We need 3,000 a year of the piece that clamps a carbide insert in a face mill. Measure from the clamping screw's axis, and inward from a datum plane at its outer end. The insert's face is 5.1 mm from the axis at that plane and closes in at 7° going inward; it is backed only to 5.2 mm in. Opposite, a body wall 4.2 mm away runs parallel to the axis and must keep the piece from turning. The pocket's floor is 11.3 mm in; leave at least 1 mm of travel for thin inserts. The screw's M6 × 1 left-hand thread lies 0.3 to 8.3 mm in. At its nearest, the cutter's front face is 4.6 mm from the axis. The screw pulls with 4.7 kN, giving 13 kN on the insert. Hot chips strike the outer end and should run off into a gullet of 15 mm radius.

The faces that slide and press decide this piece. I mill it from square 42CrMo4 bar, harden it, then grind the back and the 7° clamping face.

It is 9.3 mm wide at the datum plane and 9 mm high, which keeps it under the cutter's front face. It reaches 9.3 mm inward and so leaves 2 mm of travel. The flat back leaves 1.2 mm of wall behind the thread, and a 0.5 mm chamfer leads it into the pocket.

The clamping face bears for 5 mm inward of the datum. Beyond that I relieve it by 0.15 mm, because the insert has no backing there. With the lip outside the datum, about 62 mm² bears: 13,000 / 62 = 210 MPa on average.

The outer end is hollowed to the gullet's 15 mm radius. That leaves a lip against the insert, 1.9 mm high, which turns the chip away. A 60° countersink opens the M6 left-hand hole.

The part in CadQuery (millimetres):

```python
"""Wedge."""

from math import cos, radians, sin, tan
import cadquery as cq

GULLET_R = 15
WEDGE_W, WEDGE_H, WEDGE_L, WEDGE_BEVEL = 9.3, 9, 9.3, 0.6
WEDGE_BACK, WEDGE_CSK_D, WEDGE_CSK = 4.2, 8.6, 60  # back face to screw axis; countersink, cut before the hollow
HOLLOW_DEPTH, HOLLOW_AHEAD = 2, 2  # its outer face leads the chip into the gullet
WEDGE_ANGLE = 7
WEDGE_LEAD_IN = 0.5
PAD_L, PAD_H = 5, 0.15  # the clamping face is relieved beyond this, so that it presses over the seat only
SCREW_D = 6
CLEAR = 10  # how far a cut runs on into the air
WEDGE_FACE = WEDGE_BACK - WEDGE_W
WEDGE_LIP = WEDGE_FACE - HOLLOW_DEPTH * tan(radians(WEDGE_ANGLE))
WEDGE_OUTLINE = [(-WEDGE_H / 2, WEDGE_LIP), (WEDGE_H / 2, WEDGE_LIP), (WEDGE_H / 2, WEDGE_BACK), (WEDGE_BEVEL - WEDGE_H / 2, WEDGE_BACK)]
CLAMP_FACE = cq.Plane(
    origin=(0, WEDGE_FACE, 0),
    xDir=(1, 0, 0),
    normal=(0, -cos(radians(WEDGE_ANGLE)), -sin(radians(WEDGE_ANGLE))),
)  # on the wedge

wedge = (
    cq.Workplane("XY", origin=(0, 0, -WEDGE_L))
    .polyline(WEDGE_OUTLINE)
    .close()
    .extrude(WEDGE_L + HOLLOW_DEPTH)
)

# Clamping face, its relief, and the lead-in of the back
beyond_face = cq.Workplane(CLAMP_FACE).rect(WEDGE_H + CLEAR, 2 * (WEDGE_L + CLEAR)).extrude(CLEAR)
relief = (
    cq.Workplane(CLAMP_FACE)
    .center(0, -PAD_L - WEDGE_L / 2)
    .rect(WEDGE_H + CLEAR, WEDGE_L)
    .extrude(PAD_H, both=True)
)
wedge = wedge.cut(beyond_face).cut(relief)
wedge = wedge.faces("<Z").edges(">Y").chamfer(WEDGE_LEAD_IN)

# Tapped hole and hollow
hollow = (
    cq.Workplane("YZ")
    .center(HOLLOW_AHEAD, GULLET_R)
    .circle(GULLET_R)
    .extrude((WEDGE_H + CLEAR) / 2, both=True)
)
wedge = (
    wedge.copyWorkplane(cq.Workplane("XY", origin=(0, 0, HOLLOW_DEPTH)))
    .cskHole(SCREW_D, WEDGE_CSK_D, WEDGE_CSK)
    .cut(hollow)
)

result = wedge
```
